The right foot of a life-size theropod figure needs its three front toes as one soft piece, 40 a year. A visitor's shoe may press on them, so they must give way and recover. They stand outdoors.

Zero is the leg's centre at sole level. The sole plane is level, and the toes hang free above the floor there. Your piece is glued round the front of a finished ankle. The ankle is oval, 140 mm fore and aft by 116 mm across at the sole, 160 x 128 mm at 72 mm up and 176 x 124 mm at 152 mm up, leaning inward by 7.5°. Its centre lies 6 mm further back at 72 mm up, and 26 mm at 152 mm up.

Three separate claws are glued on, with their axes 36 mm above the sole. Their roots lie 109, 157 and 50 mm forward, and 5, 101 and 179 mm outward. They point 10° inward, 8° outward and 52° outward. Each root is 76 mm wide, rises 51 mm above its axis and has a peg 12 mm in diameter and 20 mm long. The toes should show cross folds like a large bird's.

Something that is stepped on and springs back should be foam. I mould the three toes together in self-skinning polyurethane, which brings its own closed surface, colour and relief out of the mould. Three single toes would need glued seams where they meet at the ankle.

Each toe starts at its claw, about 79 mm wide and 53 mm above the claw's axis. It therefore stands slightly proud of the claw's root and hides the joint. From there it curves back to the leg and rises like an instep. Grooves 3.5 mm deep cross it every 28 mm over the front part, and the underside is flat on the sole plane.

The back of the piece is hollowed to the ankle's own surface, which gives a broad face to glue. Each claw gets a 12 mm hole, 22 mm deep before its pointed end, so the 20 mm peg leaves room for glue.

With a plain side on the middle toe the inner claw would not seat: the outer edge of its root would run about 9 mm into that side. So the side has a pocket there, about 10 mm deep, just ahead of the inner toe's end face. It follows the outline of the claw's root, 1 mm larger all round, and runs straight along the claw's axis, 10° inward, so the claw slides in along its peg. The mould forms the pocket, which keeps the skin closed there too.

The model, in CadQuery:

```python
"""Right toes. The leg's centre at sole level lies at x = -100, y = 340.95, z = 68.265; forward is -x, outward is +y and up is +z."""

import math
import cadquery as cq


def sin(degrees):
    return math.sin(math.radians(degrees))


def cos(degrees):
    return math.cos(math.radians(degrees))


def tan(degrees):
    return math.tan(math.radians(degrees))


def polar(radius, degrees, about=(0, 0)):
    return (about[0] + radius * cos(degrees), about[1] + radius * sin(degrees))


def running(steps):
    """The running totals of some steps, from 0."""
    totals = [0]
    for step in steps:
        totals.append(totals[-1] + step)
    return totals


def passed(marks, s):
    """How many of the rising marks lie at or below a value."""
    return sum(mark <= s for mark in marks)


def wrinkles(width, height, line, pitch, count):
    """A row of like ridges or furrows; pitch is a step in x and z."""
    return [(width, height, [(x + k * pitch[0], z + k * pitch[1]) for x, z in line]) for k in range(count)]


BASE_WIDTH = 720
RAIL = (38.1, 60.325, 3)  # tubes: width, height, wall
TRUNK_TUBE = (38.1, 38.1, 2.5)
FLANGE_T = 7.94
SOLE_Z = RAIL[1] + FLANGE_T
KEEL_Z = 1080
HIP_X = 150
HIP_Z = KEEL_Z + TRUNK_TUBE[1] / 2 - 2 * FLANGE_T  # where the leg posts end
LEG_LINES = {-1: [(365, SOLE_Z), (388, 440), (HIP_X, HIP_Z)], 1: [(-90, SOLE_Z), (-8, 410), (-78, 830), (HIP_X, HIP_Z)]}  # -1 is the left side, 1 the right
LEG_LEAN = 7.5
LEFT_LEG_ROWS = [(208, 1050, 0, 164, 114), (232, 970, 0, 142, 103), (262, 890, 0, 116, 91), (284, 810, 0, 106, 86), (306, 730, 0, 110, 84), (320, 655, 0, 96, 74), (340, 580, 0, 73, 62),
                 (368, 505, 0, 59, 55), (391, 440, 0, 70, 60), (392, 375, 0, 68, 58), (381, 300, 0, 68, 60), (368, 220, 0, 76, 68), (356, 140, 0, 84, 76), (352, 95, 0, 86, 77), (352, SOLE_Z, 0, 81, 72)]
RIGHT_LEG_ROWS = [(62, 1050, 0, 190, 114), (2, 970, 0, 168, 103), (-52, 890, 0, 134, 91), (-78, 810, 0, 108, 86), (-66, 730, 0, 104, 82), (-58, 655, 0, 94, 74), (-44, 580, 0, 76, 62),
                  (-24, 505, 0, 65, 55), (-8, 440, 0, 76, 60), (-8, 375, 0, 83, 60), (-34, 300, 0, 88, 60), (-74, 220, 0, 88, 62), (-94, 140, 0, 80, 64), (-100, 95, 0, 76, 63), (-100, SOLE_Z, 0, 70, 58)]
SHANK_WRINKLES = wrinkles(13, -2, [(-250, 480), (500, 480)], (0, 34), 8)
LEG_RELIEF = {-1: [(22, -5, [(362, 640), (388, 520), (414, 450)]), (16, -4, [(372, 350), (352, 230)])], 1: [(22, -5, [(-18, 640), (2, 520), (20, 450)]), (16, -4, [(-30, 350), (-82, 230)])]}  # tendons
TOES = {-1: [((222, -228), -30), ((170, -388), 15), ((224, -505), 47)], 1: [((-209, 346), -10), ((-257, 442), 8), ((-150, 520), 52)]}  # where each ends, and its splay outward
TOE_HALF_WIDTH, TOE_HALF_HEIGHT, TOE_Z, INSTEP = 43, 57, SOLE_Z + 36, 22
SCUTE_PITCH, SCUTE_DEPTH, SCUTES = 28, 3.5, 4
PEG_D = 12
PEG_HOLE_DEPTH = 22
CLAW_ROOT, CLAW_GAP = (38, 51), 1  # half width and half height of a claw's root, and the room left round it


def fair(stations, rows):
    """The row at any station, on curves through the given rows that never overshoot them."""
    steps = [b - a for a, b in zip(stations, stations[1:])]
    rates = [[(v - u) / h for u, v in zip(a, b)] for a, b, h in zip(rows, rows[1:], steps)]
    slopes = [rates[0], *([2 * p * q / (p + q) if p * q > 0 else 0 for p, q in zip(a, b)] for a, b in zip(rates, rates[1:])), rates[-1]]

    def row(s):
        k = min(max(passed(stations, s) - 1, 0), len(steps) - 1)
        h = steps[k]
        t = min(max((s - stations[k]) / h, 0), 1)
        return [(1 + 2 * t) * (1 - t) ** 2 * a + t * (1 - t) ** 2 * h * p + t * t * (3 - 2 * t) * b + t * t * (t - 1) * h * q for a, b, p, q in zip(rows[k], rows[k + 1], slopes[k], slopes[k + 1])]
    return row


def spaced(rows, step):
    """Rows at even steps."""
    stations = running(math.dist(a[:2], b[:2]) + abs(a[3] - b[3]) / 2 for a, b in zip(rows, rows[1:]))
    row = fair(stations, rows)
    count = max(round(stations[-1] / step), 1)
    return [row(stations[-1] * k / count) for k in range(count + 1)]


def half_oval(above, below, half, full_above, full_below, count):
    """Evenly spaced points on half a section, each with its outward direction: up, out, and the two parts of that direction."""
    fine = []
    for k in range(241):
        c, s = math.cos(k * math.pi / 240), abs(math.sin(k * math.pi / 240))
        size, n = (above, full_above) if c > 0 else (below, full_below)
        r = (abs(c) ** n + s ** n) ** (-1 / n)
        fine.append((size * c * r, half * s * r, math.copysign(abs(c * r) ** (n - 1), c) / size, (s * r) ** (n - 1) / half))
    run = running(math.dist(a[:2], b[:2]) for a, b in zip(fine, fine[1:]))
    points = []
    for k in range(count + 1):
        i = min(passed(run, run[-1] * k / count), 240) - 1
        t = (run[-1] * k / count - run[i]) / (run[i + 1] - run[i])
        up, out, a, b = (u + (v - u) * t for u, v in zip(fine[i], fine[i + 1]))
        points.append((up, out, a / math.hypot(a, b), b / math.hypot(a, b)))
    return points


def smoothed(line):
    """A line with its corners rounded off, as stretches, each with the share of the full height at its two ends."""
    long = len(line) > 2
    for _ in range(3 * long):
        line = (line[0], *((a[0] + (b[0] - a[0]) * t, a[1] + (b[1] - a[1]) * t) for a, b in zip(line, line[1:]) for t in (0.25, 0.75)), line[-1])
    run = running(math.dist(a, b) for a, b in zip(line, line[1:]))
    share = [1 - 0.75 * long * abs(2 * s / run[-1] - 1) ** 3 for s in run]
    return list(zip(line, line[1:], share, share[1:]))


def crossing(relief, x, reach=0):
    """The stretches of the ridges and furrows that reach a section."""
    return [(width, height, near) for width, height, line in relief if (near := [s for s in smoothed(line) if min(s[0][0], s[1][0]) - width - reach < x < max(s[0][0], s[1][0]) + width + reach])]


def raised(stretches, x, z):
    """How far the ridges and furrows lift the skin at a place in the side view."""
    lift = 0
    for width, height, near in stretches:
        most = 0
        for (ax, az), (bx, bz), first, last in near:
            t = min(max(((x - ax) * (bx - ax) + (z - az) * (bz - az)) / ((bx - ax) ** 2 + (bz - az) ** 2), 0), 1)
            most = max(most, (first + (last - first) * t) * (1 - ((x - ax - t * (bx - ax)) ** 2 + (z - az - t * (bz - az)) ** 2) / width ** 2) ** 3)
        lift += height * most
    return lift


def leg_y(z):
    """How far a leg's middle plane stands from the spine at a height."""
    return (BASE_WIDTH - RAIL[0]) / 2 - (z - SOLE_Z) * tan(LEG_LEAN)


def limb_sections(rows, middle, side, step, count, relief=()):
    """Half sections of a leg or arm, from its front line round to its rear line. middle gives y of the middle plane at a height."""
    sections = []
    for x, z, tilt, depth, thick in spaced(rows, step):
        points, stretches = [], crossing(relief, x, depth)
        for along, out, _, ny in half_oval(depth, depth, thick, 2, 2, count):
            px, pz = x - along * cos(tilt), z - along * sin(tilt)
            points.append((px, middle(pz) + side * (out + ny * raised(stretches, px, pz)), pz))
        sections.append(points)
    return sections


def half_loft(sections, within=0.3):
    """The solid between a row of half sections and their middle plane."""
    skin = cq.Face.makeSplineApprox(sections, tol=within, minDeg=3, maxDeg=3)
    middle = len(sections[0]) // 2

    def edge_at(point):
        spot = cq.Vertex.makeVertex(*point.toTuple())
        return min(skin.Edges(), key=lambda e: e.distance(spot))

    first, last = edge_at(sections[0][middle]), edge_at(sections[-1][middle])
    top, under = edge_at(sections[len(sections) // 2][0]), edge_at(sections[len(sections) // 2][-1])
    start, end = (cq.Edge.makeLine(e.startPoint(), e.endPoint()) for e in (first, last))
    flats = [cq.Face.makeFromWires(cq.Wire.assembleEdges(edges)) for edges in ([first, start], [last, end], [top, start, under, end])]
    return cq.Solid.makeSolid(cq.Shell.makeShell([skin, *flats]))


def moulding(outside, rooms):
    """A section of skin: its outer shape, less the rooms inside."""
    section = cq.Workplane(obj=outside)
    for hollow in rooms:
        section = section.cut(hollow)
    return section


LEG_ROWS = {-1: LEFT_LEG_ROWS, 1: RIGHT_LEG_ROWS}
ANKLE = slice(-22, None)


def leg_sections(side, face, step=16):
    return limb_sections(LEG_ROWS[side], lambda z: side * leg_y(z), face, step, 24, LEG_RELIEF[side] + SHANK_WRINKLES)


def all_round(inner, outer):
    """A limb in one solid, for what lies against it."""
    rings = [b[-5:0:-1] + a + b[-2:-5:-1] for a, b in zip(inner, outer)]
    return cq.Solid.makeLoft([cq.Wire.assembleEdges([cq.Edge.makeSpline([cq.Vector(*p) for p in ring], periodic=True, parameters=list(range(len(ring) + 1)))]) for ring in rings])


def whole_leg(side, part):
    return all_round(leg_sections(side, -side)[part], leg_sections(side, side)[part])


def toe_claw_places(side):
    return [cq.Location((*end, TOE_Z), (0, 0, 1), 180 - side * splay) for end, splay in TOES[side]]


def toe(side, end, splay):
    """One toe with its cross scutes; it rises into a tendon toward the ankle."""
    ankle = (LEG_LINES[side][0][0] + 15, side * leg_y(TOE_Z + TOE_HALF_HEIGHT))
    path = cq.Edge.makeBezier([cq.Vector(*p, 0) for p in (end, polar(-70, 180 - side * splay, end), polar(18, 180 - side * splay, ankle))])
    length = path.Length()
    count, sections = round(6 * length / SCUTE_PITCH), []
    for t in (k / count for k in range(count + 1)):
        scute = t * length / SCUTE_PITCH
        dip = SCUTE_DEPTH * cos(180 * scute) ** 6 * (scute < SCUTES + 0.5)
        half_width = TOE_HALF_WIDTH + 10 * sin(180 * t ** 1.3) - 6 * t ** 3 - dip
        rise = TOE_HALF_HEIGHT + length * tan(INSTEP) * sin(105 * t) ** 2 - dip
        centre, across = path.positionAt(t), path.tangentAt(t).cross(cq.Vector(0, 0, 1))
        turns = [-42 + 264 * k / 22 for k in range(23)]
        sections.append([centre + across * (half_width * cos(a)) + cq.Vector(0, 0, TOE_Z + sin(a) * (rise if sin(a) > 0 else (TOE_Z - SOLE_Z) / sin(42))) for a in turns])
    return half_loft(sections, 0.4)


def claw_sockets(claw_places):
    drilled = turned([(0, 0), (PEG_D / 2, 0), (PEG_D / 2, PEG_HOLE_DEPTH), (0, PEG_HOLE_DEPTH + 0.3 * PEG_D)])
    return [drilled.val().moved(place * cq.Location((0, 0, 0), (0, 1, 0), -90)) for place in claw_places]


def claw_room(place):
    """The pocket in the side of the next toe, ahead of a claw's seat; the claw slides straight into it."""
    hollow = (
        cq.Workplane(cq.Plane((0, 0, 0), (0, 0, -1), (1, 0, 0)))
        .ellipse(CLAW_ROOT[1] + CLAW_GAP, CLAW_ROOT[0] + CLAW_GAP)
        .extrude(20)
    )
    return hollow.val().moved(place)


def toes_form(side):
    first, *others = [toe(side, end, splay) for end, splay in TOES[side]]
    foot = cq.Workplane(obj=first)
    for other in others:
        foot = foot.union(other)
    foot = foot.cut(whole_leg(side, ANKLE))
    claws = toe_claw_places(side)
    return max(foot.solids().vals(), key=lambda s: s.Volume()), [claw_room(claws[0]), *claw_sockets(claws)]  # the inner claw lies against the middle toe


def turned(profile):
    """Turned about z from its outline, as radius and height."""
    return cq.Workplane("XZ").polyline(profile).close().revolve(360, (0, 0), (0, 1))


result = moulding(*toes_form(1))
```
